- Four posts on each side of a machine bed carry a rail cover 7,440 mm long and the ends of three side panels. One design should serve all eight.
- Datum: the post's middle; heights from the floor.
- It is welded to the outer face of a beam that spans 705 to 865 mm.
- The cover rests on it at 983 mm. One M8 screw at 954 mm passes through the cover and a 30 mm deep stiffener.
- Panels stand at a pitch of 2,480 mm and have M5 screws at 280 mm, 16 mm in from each end of that length. Inner posts stand at the joint of two panels, end posts 50 mm in from the row's end.
- Operators lay 150 kg tubes along the cover. A post takes up to 750 N, 104 mm inboard of its middle plane.
- 1,600 a year.

Bending at the beam's top edge decides the section: 750 N x 104 mm = 78 N m. A flat plate of S235, 5 mm thick and 160 mm wide, takes that at 78,000 / 667 = 117 N/mm². It also gives the M8 screw four turns of thread.

- Below the beam the post only holds panel ends, so it narrows to 84 mm and runs down to 243 mm.
- Four M5 threads lie at 280 mm. Those at ±16 mm serve the joint of two panels. Those at ±34 mm serve an end post on either hand, 50 less 16. So one part fits all eight places.
- The outline is laser-cut and needs no bend.

The threads are drilled and tapped once the post is welded on, with the rail cover as the jig for its own screws. Over 7.4 m, holes made beforehand would not line up.

The part in build123d (millimetres):

```python
"""Cover post: x from its middle, y from the middle of the bed, z from the floor."""

from collections import namedtuple
from build123d import *

Screws = namedtuple("Screws", "kind d length way points")
BUTTON = "Button screw"
SUNK = "Countersunk screw"
TAPPING = "Tapping screw"
BACK = (0, 1, 0)


def both(half, middle=0):
    return (middle - half, middle + half)


def grid(xs, ys, zs=0):
    xs, ys, zs = [v if isinstance(v, (list, tuple)) else [v] for v in (xs, ys, zs)]
    return [(x, y, z) for x in xs for y in ys for z in zs]


def facing(way, *points):
    """Places at the points, each with its z along the way."""
    return [Plane(point, z_dir=way).location for point in points]


G_EIGHTH, G_QUARTER, G_HALF = 9.73, 13.16, 20.96  # ISO 228
ST = 4.8
ST_PILOT = 4
GLAND_D = 20  # cable gland M20 x 1.5
PITCH = {4: 0.7, ST: 1.6, 5: 0.8, 6: 1, 8: 1.25, 10: 1.5, 12: 1.75, 16: 2, GLAND_D: 1.5, 30: 3.5, G_EIGHTH: 0.907, G_QUARTER: 1.337, G_HALF: 1.814}
BED_Y = 445
BED_TOP = 865
BEAM = (160, 160, 8)
LEG_TOP = BED_TOP - BEAM[1]
BEAM_IN, BEAM_OUT = both(BEAM[0] / 2, BED_Y)
PANEL_X0 = 180
PANEL_L = 2480
PANEL_T = 1.5
SKIRT_Z = 228
PANEL_X = [PANEL_X0 + PANEL_L * (k + 0.5) for k in range(3)]
POST_W, POST_TAIL, POST_T, POST_HOLE, POST_INSET = 160, 84, 5, 16, 50  # the end posts stand in from the panels' ends
POST_OUT = BEAM_OUT + POST_T
BAND_Y = 564
BAND_Z = (922, 987)
BAND_T = 4
PANEL_Y = POST_OUT + PANEL_T
POST_SIDE = [(POST_TAIL / 2, SKIRT_Z + 15, 6), (POST_TAIL / 2, LEG_TOP - 25, 20), (POST_W / 2, LEG_TOP + 15, 6), (POST_W / 2, BAND_Z[1] - BAND_T, 2)]  # in (x, z)
PANEL_HOLES, BAND_L = both(PANEL_L / 2 - POST_HOLE), len(PANEL_X) * PANEL_L
POSTS_X = sorted(both(PANEL_L / 2) + both(BAND_L / 2 - POST_INSET))  # from the cover's middle
PANEL_ROW, BAND_ROW = 280, 954  # a panel's top is tucked behind the band
PANEL_SCREWS = Screws(BUTTON, 5, 8, BACK, grid(PANEL_HOLES, PANEL_Y, PANEL_ROW))
BAND_SCREWS = Screws(SUNK, 8, 40, BACK, grid(POSTS_X, BAND_Y, BAND_ROW))
CUT = Mode.SUBTRACT
LOW = (Align.CENTER, Align.CENTER, Align.MIN)


def disc(diameter, z0, z1, at=((0, 0),), mode=Mode.ADD):
    """A cylinder from z0 to z1 at each place."""
    with Locations(*at), Locations((0, 0, min(z0, z1))):
        Cylinder(diameter / 2, abs(z1 - z0), align=LOW, mode=mode)


def bore(diameter, z0, z1, at=((0, 0),)):
    disc(diameter, z0, z1, at, CUT)


def prism(sketch, axis, start, end, mode=Mode.ADD):
    """Extrudes a sketch in (y, z) along X, in (x, z) along Y, or in (x, y) along Z."""
    low, high = sorted((start, end))
    plane = {"X": Plane.YZ.offset(low), "Y": Plane.XZ.offset(-high), "Z": Plane.XY.offset(low)}[axis]
    extrude(plane * sketch, high - low, dir=plane.z_dir, mode=mode)


def outline(corners):
    """A polygon of (u, v) or (u, v, radius)."""
    with BuildSketch() as sketch:
        Polygon(*[c[:2] for c in corners], align=None)
        for corner in corners:
            if len(corner) > 2:
                fillet(sketch.vertices().sort_by_distance((*corner[:2], 0))[0], corner[2])
    return sketch.sketch


def seats(screws, place=Location()):
    return [place * seat for seat in facing(screws.way, *screws.points)]


def tap(screws, place=Location(), past=None):
    """Tapped or pilot holes, to three pitches past the screws' tips if not given."""
    bore(ST_PILOT if screws.kind == TAPPING else screws.d, -screws.length - (past or 3 * PITCH[screws.d]), 0, seats(screws, place))


with BuildPart() as post:
    prism(outline(POST_SIDE + [(-x, z, r) for x, z, r in POST_SIDE[::-1]]), "Y", BEAM_OUT, POST_OUT)
    tap(PANEL_SCREWS._replace(points=grid(both(POST_HOLE) + both(POST_INSET - POST_HOLE), PANEL_Y, PANEL_ROW)))
    tap(BAND_SCREWS._replace(points=grid(0, BAND_Y, BAND_ROW)))

result = post.part
```
